A drone stands on two skids, and this piece joins one skid to its leg. Datum: the skid's axis, y along it, z up the leg, in mm.

The skid is a 10 mm tube that runs straight through and stays in for good. The leg is a 16 mm tube, 1 mm wall, square to the skid but leaning 15° from vertical. It ends at z 6.5, has a 3.4 cross hole along x at z 13, and must come out again for repair. Rubber caps on the skid's ends hold its axis 9.5 above the floor; only they may touch.

Worst case, the aircraft stands on one end of its skids: 29.4 N up at 139 along the skid, or 4.1 N m. The same piece has to serve left and right. Grass, grit and wet are normal. 200 a year.

The 4.1 N m wants to twist the skid out of the joint, so the skid is bonded in two seats, each 12.5 mm long, at the ends of a 44 mm sleeve. Their centres are 31.5 mm apart, so the one nearer the load carries 29.4 x (139 + 16) / 31.5 = 145 N. Between them the hub is hollow to save weight, with a floor of 1.4 to 2 mm for the leg to stand on.

The leg's sleeve is 21 mm across and reaches up to z = 32 mm. One M3 bolt crosses the leg, and a second, near the top, closes a 2 mm slit. The slit is on one side only, so the closed back lets the screw squeeze the tube. It starts at z = 0, and so also splits the floor and the top of the skid's seat on that side. When the load presses the skid up there, the bond has to keep the seat closed, at about 145 / (10 x 12.5) = 1.2 MPa. The cross bolt has hexagon seats on both sides, which take either head or nut. The pinch screw's lug is flat on both sides, so its nut must be held with a 5.5 mm spanner. One tee then fits both legs.

The hub swells upward, off the skid's axis, and stays about 2 mm clear of the floor. Sintered PA12 needs no mould for 200 pieces. It is built on its side, with the layers along both tubes.

The model, in build123d:

```python
"""Skid tee. Origin on the skid's axis, which runs along y; the leg stands along z."""

from build123d import *

M3_CLEAR = 3.4
M3_NUT_SLOT = 5.7
LEAD_IN = 0.5
RIB = 1.2
LEG_D = 16
SKID_D = 10
GEAR_PLAY = 0.15
SLEEVE_D = 21
LEG_FOOT = 6.5
PINCH_D, PINCH_W, PINCH_OUT = 7.5, 9, 12.5
PINCH_SLIT = 2  # only on the pinch screw's side: the closed back lets the screw squeeze the leg
TEE_H, TEE_SLEEVE_D, TEE_LEN, TEE_BOLT_AT, TEE_BOLT_GRIP = 32, 15, 44, 13, 18.5
TEE_RELIEF = (17.5, 24)  # the leg bears at the bolt and at the pinch screw
TEE_HUB_D, TEE_HUB_WALL, TEE_HUB_RISE = 18, 2, 1.7  # the hub swells upward only, so that the caps alone touch the floor
ON_BASE = (Align.CENTER, Align.CENTER, Align.MIN)
HANGING = (Align.CENTER, Align.CENTER, Align.MAX)


def span(x0, x1, y0, y1, mode=Mode.ADD):
    """A rectangle between these limits, in the open sketch."""
    with Locations(((x0 + x1) / 2, (y0 + y1) / 2)):
        Rectangle(abs(x1 - x0), abs(y1 - y0), mode=mode)


pinch = (0, -PINCH_OUT, TEE_H - PINCH_D / 2)
with BuildPart() as tee:
    with BuildSketch():
        half = [(0, TEE_LEN / 2), (TEE_SLEEVE_D / 2 - LEAD_IN, TEE_LEN / 2), (TEE_SLEEVE_D / 2, TEE_LEN / 2 - LEAD_IN)]
        Polygon(*half, *[(x, -y) for x, y in half[::-1]], align=None)
    revolve(axis=Axis.Y)
    with BuildSketch(Plane.XY.offset(TEE_HUB_RISE)):
        half = [(0, SLEEVE_D / 2 + 4), (SKID_D / 2, SLEEVE_D / 2 + 4), (TEE_HUB_D / 2, SLEEVE_D / 2 - 2)]
        Polygon(*half, *[(x, -y) for x, y in half[::-1]], align=None)
    revolve(axis=Axis((0, 0, TEE_HUB_RISE), (0, 1, 0)))
    with BuildSketch(Plane.XZ):
        Polygon((0, 0), (TEE_HUB_D / 2 - 1, 0), (SLEEVE_D / 2, LEG_FOOT), (SLEEVE_D / 2, TEE_H), (0, TEE_H), align=None)
    revolve(axis=Axis.Z)
    with Locations(pinch):
        Cylinder(PINCH_D / 2, PINCH_W, rotation=(0, 90, 0))
        Box(PINCH_W, PINCH_OUT, PINCH_D, align=(Align.CENTER, Align.MIN, Align.CENTER))
    with Locations((0, 0, LEG_FOOT)):
        Cylinder((LEG_D + GEAR_PLAY) / 2, TEE_H, align=ON_BASE, mode=Mode.SUBTRACT)
    with Locations((0, 0, TEE_RELIEF[0])):
        Cylinder(SLEEVE_D / 2 - RIB, TEE_RELIEF[1] - TEE_RELIEF[0], align=ON_BASE, mode=Mode.SUBTRACT)
    with Locations((0, 0, TEE_H)):
        Cone((LEG_D + GEAR_PLAY) / 2, (LEG_D + GEAR_PLAY) / 2 + LEAD_IN, LEAD_IN, align=HANGING, mode=Mode.SUBTRACT)
    Cylinder((SKID_D + GEAR_PLAY) / 2, TEE_LEN, rotation=(90, 0, 0), mode=Mode.SUBTRACT)
    with BuildSketch(Plane.XZ):  # the hub is hollow between the skid's two seats, up to the floor that the leg stands on
        with Locations((0, TEE_HUB_RISE)):
            Circle(TEE_HUB_D / 2 - TEE_HUB_WALL)
        span(-SLEEVE_D, SLEEVE_D, LEG_FOOT - TEE_HUB_WALL, TEE_H, Mode.SUBTRACT)
    extrude(amount=(SLEEVE_D - TEE_HUB_WALL) / 2, both=True, mode=Mode.SUBTRACT)
    Box(PINCH_SLIT, TEE_LEN / 2, TEE_H, align=(Align.CENTER, Align.MAX, Align.MIN), mode=Mode.SUBTRACT)
    with Locations(pinch, (0, 0, TEE_BOLT_AT)):
        Cylinder(M3_CLEAR / 2, 2 * SLEEVE_D, rotation=(0, 90, 0), mode=Mode.SUBTRACT)
    # Either side takes the head or the nut, so that one tee serves both legs; at the pinch screw the hexagons only skim the lug's flat sides
    for at, grip in ((pinch, PINCH_W), ((0, 0, TEE_BOLT_AT), TEE_BOLT_GRIP)):
        with BuildSketch(Plane.YZ.offset(grip / 2), Plane.YZ.offset(-grip / 2 - PINCH_W)):
            with Locations(at[1:]):
                RegularPolygon(M3_NUT_SLOT / 2, 6, major_radius=False, rotation=90)
        extrude(amount=PINCH_W, mode=Mode.SUBTRACT)

result = tee.part
```
